Design the frame that closes a round floor robot from above; 50,000 a year. Datum: the floor under the robot's centre, y forward.

- Base: six screw seats at z 54.5, at (±99, -81), (±104, 60) and (±58, 118), for 2.9 mm thread-forming screws from below. Its rear wall ends at z 63, radius 159.5.
- Top disc, 276 across, rests at z 67.5. Four clips grip at z 55, radius 134, at 45, 135, 212 and 328 degrees.
- Front bumper: its lip hangs to z 65.1 between radii 144.5 and 146.5. It must be held, yet slide back 4 mm, until two ribs inside it, at x ±8 and y 153.5, meet a stop.
- Dust bin: top at z 62.8. Its hook, 12 wide, pulls rearward with 7 N at y -156.3, up to z 65.6.
- Wheel housings: tops at z 62.8, x ±126, y -30 to 20. A hand may press 50 N above either.
- Key board, 16 x 58, hangs through at y 90.
- Seven sensor holders stand in notches of the base's front wall, tops at z 47.5, radius 144.1 to 147.5, at 26, 49, 77, 90, 103, 131 and 154 degrees (anticlockwise from the right). The frame keeps them down.
- Switch panel, in the base's rear wall at 323 degrees: top at z 63, radius 153.3 to 155.3. The frame keeps it down too.
- Two bumper microswitches, 12.8 x 6.5 x 5.8, with two 2 mm holes 6.5 apart, hang from the frame at z 63, radius 146, at 63 and 117 degrees.

The rear rim is visible and gets handled.

A wide, visible cover with many small features, at this volume, is an injection moulding. I choose ABS, painted for the visible rim. Everything draws straight up or down from a parting at z 63.

The deck is 2 mm thick, from z 65.5 to 67.5. Ribs 1.4 thick stiffen it and end at z 63, so they hold the bin down with 0.2 mm of play. One more rib, 50 long, stands over each wheel housing. It carries 50 N at 50/(1.4 x 50) = 0.7 MPa, so the deck need not bend far.

Six bosses reach down to the screw seats. In front, three beads 24 wide stand just outside the bumper's lip and hold it. The groove behind them is open as far as the disc, so the lip can slide back its 4 mm. Then the bumper's two ribs meet the flat front of the middle bead, at y 153.5 - 4 = 149.5. The rear rim is hollow, with walls and a roof about 2 mm thick, and three ribs inside it take the bin's hook. Four slots with lugs take the disc's clips, and a 22 x 64 opening clears the key board. Seven fingers end 0.2 mm above the sensor holders, an eighth keeps the switch panel down, and two pairs of pegs carry the microswitches.

The eighth finger hangs under the rim's visible roof of 2.2 mm. As thick as the panel, 2 mm or about 90% of the roof, it would leave a sink mark there. So it is 1.3 mm thick, about 60% of the roof, and stands over the middle of the panel's edge. The rim's inner wall meets the same roof. With a hollow from radius 147.3, just outside the deck's edge, that wall would be 147.3 - 144.5 = 2.8 mm thick, more than the roof, and would leave a sink mark along the rim's inner edge. So the hollow starts at radius 146.5, which leaves a wall of 146.5 - 144.5 = 2 mm.

CAD program (CadQuery, mm):

```python
"""Top frame."""

from math import radians, tan
import cadquery as cq

DRAFT = 0.6
LEAN = tan(radians(DRAFT))
CRUSH = 0.09
LEAD_IN = 0.3
BOSS = 6
PILOT = 2.3
RADIUS, HEIGHT = 160, 70
SKIRT = 17
SEAM = 63
WALL_LEAN = 0.5
NOSE_R = 147.7
REAR_END = -3.5
RIM_R, RIM_EDGE, GROOVE, DISC_R = 144.5, 68.5, 65, 138
DECK, DECK_TOP, DECK_R = 65.5, 67.5, 134        # top frame under the disc
DISC_HOOKS, DISC_CATCH = (45, 135, 212, 328), 55
TOWERS, TOWER_TOP = [(s * x, y) for s in (1, -1) for x, y in ((99, -81), (104, 60), (58, 118))], 54.5
KEY_Y = 90
KEY_BOARD = (16, 58)
PEG = 2
PANEL_AT = 323
PANEL_R = 155.3
PANEL_WALL = 2
LIP_R, BEAD_TOP, BEAD_HALF, NOSE_STOP = 146.5, 66.8, 12, 149.5  # the bumper's lip hooks behind beads on the frame
BUMP_SWITCHES, BUMP_SWITCH_R = (63, 117), 146
SWITCH = (12.8, 6.5, 5.8)
SWITCH_HOLES = [(-3.25, 0), (3.25, 0)]
EYE_Z = 41.5
OBSTACLE_EYES = (26, 49, 90, 131, 154)
FRONT_RECEIVERS = (77, 103)
EYE_NECK = (13, 12, 3.4)
LATCH_BACK = -156.3
HOOK = 6
PINION = 12
FIRST, THIRD, LAST = (0.5, 36), (0.7, 30), (0.8, 30)


def centres(stage, other=PINION):
    return stage[0] * (stage[1] + other) / 2


MODULE_X = 93.5
PIVOT_Y = 25
WHEEL_R = 29
TYRE_WIDTH = 16
WHEEL_PINS = [-centres(FIRST), -2 * centres(FIRST), -2 * centres(FIRST) - centres(THIRD)]
AXLE_X = WHEEL_PINS[2] - centres(LAST)
WHEEL_AT = 24.5
HOUSING_R = WHEEL_R + 2.8
HOUSING_WALL = 2.3


def block(x0, x1, y0, y1):
    return cq.Workplane("XY").moveTo((x0 + x1) / 2, (y0 + y1) / 2).rect(x1 - x0, y1 - y0)


def blocks(w, h, *places):
    return cq.Workplane("XY").pushPoints(places).rect(w, h)


def drafted(sketch, z0, z1, draft=DRAFT):
    """The sketch at z0, drawn in by the draft on its way to z1."""
    solid = sketch.extrude(abs(z1 - z0), taper=draft)
    return (solid if z1 > z0 else solid.mirror("XY")).translate((0, 0, z0))


def turned(*profile):
    """A solid of revolution about Z from (r, z) points."""
    return cq.Workplane("XZ").polyline(profile).close().revolve(360, (0, 0, 0), (0, 1, 0))


def facing(body, *angles):
    """Copies of the body, turned from +Y toward each angle round the frame."""
    turns = [cq.Location((0, 0, 0), (0, 0, 1), a - 90) for a in angles]
    return cq.Workplane("XY").newObject([s.moved(t) for t in turns for s in body.solids().vals()])


def rear_half(end):
    """All that lies behind y = end, drafted upward from z 17."""
    return drafted(block(-2 * RADIUS, 2 * RADIUS, -2 * RADIUS, end), SKIRT, HEIGHT + 5)


outer = RADIUS - WALL_LEAN
part = turned((0, DECK), (DECK_R - 0.1, DECK), (DECK_R, SEAM), (NOSE_R - WALL_LEAN, SEAM), (NOSE_R - WALL_LEAN - 0.05, GROOVE),
              (DISC_R - 0.5, GROOVE), (DISC_R - 0.6, DECK_TOP), (0, DECK_TOP))

# the rear rim, hollow underneath: the latch hooks behind three ribs on its skirt
rim = turned((RIM_R - 0.05, SEAM), (outer, SEAM), (outer - 0.06, RIM_EDGE - 0.8), (outer - 0.86, RIM_EDGE),
             (RIM_R + 0.8, HEIGHT), (RIM_R + 0.05, HEIGHT - 0.7))
part = part.union(rim.intersect(rear_half(REAR_END)))
hollow = turned((RIM_R + 2, SEAM), (outer - 2, SEAM), (outer - 2.05, RIM_EDGE - 2.1), (RIM_R + 2.1, HEIGHT - 2.4))
part = part.cut(hollow.intersect(rear_half(REAR_END - 2)))
for x in (1.5 - HOOK, 0, HOOK - 1.5):
    part = part.union(drafted(block(x - 0.6, x + 0.6, 1 - outer, LATCH_BACK - 0.05), SEAM, RIM_EDGE - 1.5, 0))

# beads behind which the bumper hooks; the middle one centres it, and is its rear stop too
bead = turned((LIP_R - 1, SEAM), (NOSE_STOP + 2, SEAM), (NOSE_STOP + 2, BEAD_TOP), (LIP_R, BEAD_TOP), (LIP_R, GROOVE), (LIP_R - 1, GROOVE))
bead = bead.intersect(drafted(block(-BEAD_HALF, BEAD_HALF, DECK_R, NOSE_STOP), SEAM, BEAD_TOP))
part = part.union(facing(bead, 42, 90, 138))

switch_pad = drafted(block(-7, 7, BUMP_SWITCH_R - 2, BUMP_SWITCH_R + 4), SEAM, GROOVE)
part = part.union(facing(switch_pad, *BUMP_SWITCHES))
switch_pegs = (
    cq.Workplane("XY", origin=(0, BUMP_SWITCH_R, SEAM))
    .pushPoints(SWITCH_HOLES)
    .circle((PEG + CRUSH) / 2)
    .extrude(-SWITCH[2])
    .faces("<Z")
    .chamfer(LEAD_IN)
)
part = part.union(facing(switch_pegs, *BUMP_SWITCHES))

# fingers that keep the sensors and the switch panel down in their notches; the panel's is thin, to leave no sink mark on the rim
panel_finger = drafted(blocks(20, 1.3, (0, PANEL_R - PANEL_WALL / 2)), DECK_TOP + 0.3, SEAM)
part = part.union(facing(panel_finger, PANEL_AT))
eye_finger = drafted(block(-5.5, 5.5, NOSE_R - 2.6, NOSE_R - 0.7), SEAM, EYE_Z + EYE_NECK[1] / 2 + 0.2)
part = part.union(facing(eye_finger, *OBSTACLE_EYES, *FRONT_RECEIVERS))

towers = cq.Workplane("XY").pushPoints(TOWERS).circle((BOSS + 0.4) / 2)
part = part.union(drafted(towers, DECK + 0.5, TOWER_TOP))
# pilot holes with a lead-in, narrowing by their lean
pilot = turned((0, TOWER_TOP), (PILOT / 2 + LEAD_IN, TOWER_TOP), (PILOT / 2, TOWER_TOP + LEAD_IN),
               (PILOT / 2 - LEAN * (DECK - 0.5 - TOWER_TOP), DECK - 0.5), (0, DECK - 0.5))
part = part.cut(cq.Workplane("XY").pushPoints(TOWERS).eachpoint(lambda place: pilot.val().moved(place)))

# ribs that stiffen the deck and keep the bin down
part = part.union(drafted(blocks(1.4, 160, *[(x, -42) for x in (-45, -15, 15, 45)]), DECK + 0.5, SEAM))
part = part.union(drafted(blocks(170, 1.4, (0, 0), (0, -90)), DECK + 0.5, SEAM))
# a rib over each wheel takes a load on the top straight into its housing
wheel_x = MODULE_X + WHEEL_AT + TYRE_WIDTH / 2
wheel_ribs = blocks(1.4, 50, *[(s * wheel_x, PIVOT_Y + AXLE_X + 25) for s in (1, -1)])
part = part.union(drafted(wheel_ribs, DECK + 0.5, WHEEL_R + HOUSING_R + HOUSING_WALL - 0.25))

disc_catch = drafted(block(-5, 5, DECK_R, DECK_R + 2), SEAM, DISC_CATCH)
part = part.union(facing(disc_catch, *DISC_HOOKS))
disc_slot = drafted(block(-5, 5, DECK_R - 4, DECK_R), DECK_TOP + 1, SEAM, 0)
part = part.cut(facing(disc_slot, *DISC_HOOKS))

key_pocket = drafted(blocks(KEY_BOARD[0] + 6, KEY_BOARD[1] + 6, (0, KEY_Y)), DECK_TOP, DECK, 0).edges("|Z").fillet(3)
part = part.cut(key_pocket)

result = part
```
